A robot's waist turns about a hollow, grease-filled reducer, and its cables rise through the middle. This part stands still, guards the cables and keeps the grease away from them.

Heights are from the base's deck, on the waist axis:
- Deck: a recess 56 across and 3 deep, then a 43 hole downward.
- The reducer's fixed carrier is screwed down on the deck. Its bore is 48 up to height 50, with a small lead-in. It must bear on the deck alone.
- Above it, to height 94, a 48 bore turns at up to 780 rpm.
- From 110 to 118, a 45 x 62 x 8 shaft seal turns with the waist at 24 rpm. Its lip runs on your part and must run true.
- At 124 a rubber grommet begins.

The cable bundle is 37 across. No grease may creep down past the carrier. Quantity: 300 a year.

The part needs a true running surface far above its only support, so I turn it from hollow C45 bar, plunge-grind the seal's track to Ra 0.2 to 0.8 and blacken it. The fine spiral of a track that is only turned would carry grease under the lip. The bore is 39, which clears the 37 bundle. The cables twist with the waist only 1 mm from its mouths, where a sharp edge could chafe them, so I round both mouths to a radius of 1. The outside is 45 for the seal, and this leaves 1.5 mm all round inside the fast bore.

A flange 55.6 across lies in the deck's recess, held captive by the carrier. It is 2.7 thick in a recess of 3, so the carrier still seats on the deck.

A long collar, 47.96 across, fills the carrier's bore up to height 48. With 0.04 of play over that length, the tube can lean only about 0.04 / 48 x 90 = 0.08 mm at the seal. A short collar would let it rock much further.

A groove in the collar takes a 45 x 2 O-ring, squeezed from 2 to 1.5 against the bore, which stops the grease. The top is chamfered to open the seal's lip, and ends at 122, 2 mm below the grommet.

The part in CadQuery (millimetres):

```python
"""Cable tube. Keeps the cables off the reducer and the grease in.
z = 0 is the floor of the deck's recess, 3 below the deck; DECK_Z and TUBE_TOP are heights from the base's underside"""

import cadquery as cq

PILOT_PLAY = 0.04
DECK_Z = 150
R1_BORE = 48
TUBE_D, TUBE_BORE, TUBE_FLANGE, TUBE_FLANGE_T, TUBE_TOP = 45, 39, 56, 3, 272
TUBE_COLLAR, TUBE_RING_Z = 48, 4.5  # heights over the deck; the collar fills the carrier's bore, and so holds the tube true to its seal
TUBE_END_PLAY = 0.3  # comes off its flange, so that the carrier bears on the deck alone
TUBE_MOUTH_R = 1  # rounds both mouths of the bore, so that they don't chafe the twisting cables
O_RINGS = {"Case ring 1": (178, 2.5), "Case ring 2": (156, 2.5), "Case ring 3": (129, 2.5), "Tube ring": (45, 2), "Motor ring 130": (110, 2), "Motor ring 80": (70, 1.5), "Hub ring": (35, 2.5), "Drain ring": (8, 2)}  # inside, cord


TUBE_L = TUBE_TOP - DECK_Z + TUBE_FLANGE_T
COLLAR_1_R, COLLAR_1_Z, TUBE_FLANGE_R = (R1_BORE - PILOT_PLAY) / 2, TUBE_FLANGE_T + TUBE_COLLAR, (TUBE_FLANGE - 0.4) / 2
TUBE_PROFILE = [(TUBE_D / 2 - 1, TUBE_L), (TUBE_D / 2, TUBE_L - 3), (TUBE_D / 2, COLLAR_1_Z + 2), (COLLAR_1_R, COLLAR_1_Z),
                (COLLAR_1_R, TUBE_FLANGE_T - TUBE_END_PLAY), (TUBE_FLANGE_R, TUBE_FLANGE_T - TUBE_END_PLAY), (TUBE_FLANGE_R, 0)]


def ring_groove(name, z):
    """On a spigot."""
    inside, cord = O_RINGS[name]
    return (
        cq.Workplane("XY", origin=(0, 0, z - 0.75 * cord))
        .circle(inside / 2 + cord)
        .circle(inside / 2)
        .extrude(1.5 * cord)
    )


result = (
    cq.Workplane("XZ")
    .polyline([*TUBE_PROFILE, (TUBE_BORE / 2, 0), (TUBE_BORE / 2, TUBE_L)])
    .close()
    .revolve(360, (0, 0), (0, 1))
    .edges("%CIRCLE")
    .edges(cq.selectors.RadiusNthSelector(0))
    .fillet(TUBE_MOUTH_R)
    .cut(ring_groove("Tube ring", TUBE_FLANGE_T + TUBE_RING_Z))
)
```
